Design the rear stop for ten battery blocks in a steel drawer. Three rows of three stand ahead of the tenth, which lies across. The stop holds the tenth rearward, sideways and down.

Blocks vary by 2% in size, so the tenth's rear face can lie 10.5 mm either side of nominal. Heights are from the drawer's underside, the rest from its centreline and that nominal face.

- Tenth block: 152 mm across, 65 mm lengthwise, 94 mm high, standing at 1.7 mm.
- Two rails: tops at 56 mm, flat from 81.5 to 97.8 mm out. Each has two M5 threads, 89.5 mm out, 27 and 43 mm forward.
- Foam pad on the block: 20 x 40 mm, 15.75 mm high when squeezed, pressing with 40 N. Any lift must end after 2.5 mm.
- Minus lead: loops over the rear face, about 24 mm left of the middle, 100 mm up.
- Lead post: 13 mm behind the nominal face, 24 mm left of the middle, 26 mm wide, its top at 88 mm.
- Access: from above, between rims 197 mm apart. The lid's film is at 115.3 mm.

Transport gives 3 g lengthwise on 28 kg of blocks. Indoors, 0 to 40 °C; 3,000 a year.

The blocks' tolerance moves the rear face through 21 mm, too much for foam against a fixed wall. This stop is pushed up to the tenth block and then bolted. It is laser cut and folded from 1.52 mm galvanised DX51D, which needs no press tool at 3,000 a year.

Slots 42.5 mm long over bolts 16 mm apart give 10.5 mm each way. Four M5 bolts at about 6 kN and a friction of 0.2 hold 4 x 6 x 0.2 = 4.8 kN; the jolt is 28 x 3 x 9.81 = 0.82 kN.

The cheeks stand 155.2 mm apart, for a block of up to 155.04 mm. They reach 60 mm forward, so they miss the row ahead even when the tenth block measures only 63.7 mm. The slotted wings fold out of them at rail height.

A hook 48 mm wide carries the pad, and its lip ends 2.5 mm above a block of nominal height. It is centred 12 mm right of the middle, clear of the minus lead. On the bare floor a block 2% low, 92.1 mm, could lift 4.3 mm, which is 1.8 mm too much. The lip can't come down by that much, as a block 2% high leaves it only 0.6 mm. The tenth block is therefore measured before loading, and one lower than 94 mm stands on a 2 mm polycarbonate sheet, 145 x 60 mm, taped to its underside. This leaves a gap of 0.5 to 2.3 mm. The pad bends its root with 40 x 12.5 / (48 x 1.52² / 6) = 27 MPa. The flat web still needs a 3 g test.

The part in build123d (millimetres):

```python
"""Block stop. A web behind the tenth block, whose face is y = 0, with a cheek and a slotted wing at each end of the block."""

from build123d import *

T, R = 1.21, 1.0  # the drawer's sheet and its inner bend radius; the stop has STOP_T and STOP_R
W = 202.5
H = 117
RELIEF_PAST = 0.8
BLOCK_H = 94
FILM = 0.5
BLOCK_Z = T + FILM
PAD_H = 21
PAD_TOP = BLOCK_Z + BLOCK_H + 0.75 * PAD_H
BAR_H = 14.5
BAR_TOP = PAD_TOP + T
STOP_T, STOP_R, STOP_Z, STOP_TRAVEL = 1.52, 1.5, (4, 90), 21
CHEEK_X, CHEEK_TOP_L, WING_X, WING_Y = 77.6, 8, 97.5, (-60, -10)
HOOK_X, HOOK_DEEP = (-12, 36), 25  # holds the tenth block down, clear of the minus lead; a block lower than BLOCK_H stands on a 2 mm sheet
BOLT_X = 89.5
BOLT_PITCH = 16
BOLT_HOLE = 5.5
RAIL_Z = (36, 56)
WING_ROOT = RAIL_Z[1] - STOP_R - RELIEF_PAST


def span(x, y, z, mode=Mode.ADD):
    """A box between three pairs of coordinates."""
    with Locations((sum(x) / 2, sum(y) / 2, sum(z) / 2)):
        return Box(abs(x[1] - x[0]), abs(y[1] - y[0]), abs(z[1] - z[0]), mode=mode)


def folded(plane, extent, *corners, t=T, r=R):
    """Sheet bent through the corners of its middle line, between two coordinates across the plane."""
    way = sum(plane.z_dir)
    with BuildPart() as strip:
        with BuildSketch(plane.offset(way * extent[0])):
            with BuildLine():
                FilletPolyline(*corners, radius=r + t / 2)
            trace(line_width=t)
        extrude(amount=way * (extent[1] - extent[0]), dir=plane.z_dir)
    return strip.part


sheet = {"t": STOP_T, "r": STOP_R}
web, cheek, wing, top = STOP_T / 2, CHEEK_X + STOP_T / 2, RAIL_Z[1] + STOP_T / 2, PAD_TOP + STOP_T / 2
with BuildPart() as stop:
    add(folded(Plane.XY, STOP_Z, (0, web), (cheek, web), (cheek, WING_Y[0]), **sheet))
    span((0, W), (WING_Y[0], -CHEEK_TOP_L), (WING_ROOT, H), Mode.SUBTRACT)
    add(folded(Plane.XZ, WING_Y, (cheek, WING_ROOT), (cheek, wing), (WING_X, wing), **sheet))
    with BuildSketch(Plane.XY.offset(RAIL_Z[1])):
        with Locations((BOLT_X, sum(WING_Y) / 2)):
            SlotCenterToCenter(BOLT_PITCH + STOP_TRAVEL, BOLT_HOLE, rotation=90)
    extrude(amount=STOP_T, mode=Mode.SUBTRACT)
    mirror(about=Plane.YZ)
    add(folded(Plane.YZ, HOOK_X, (web, STOP_Z[1]), (web, top), (web - HOOK_DEEP, top), (web - HOOK_DEEP, BAR_TOP - BAR_H), **sheet))

result = stop.part
```
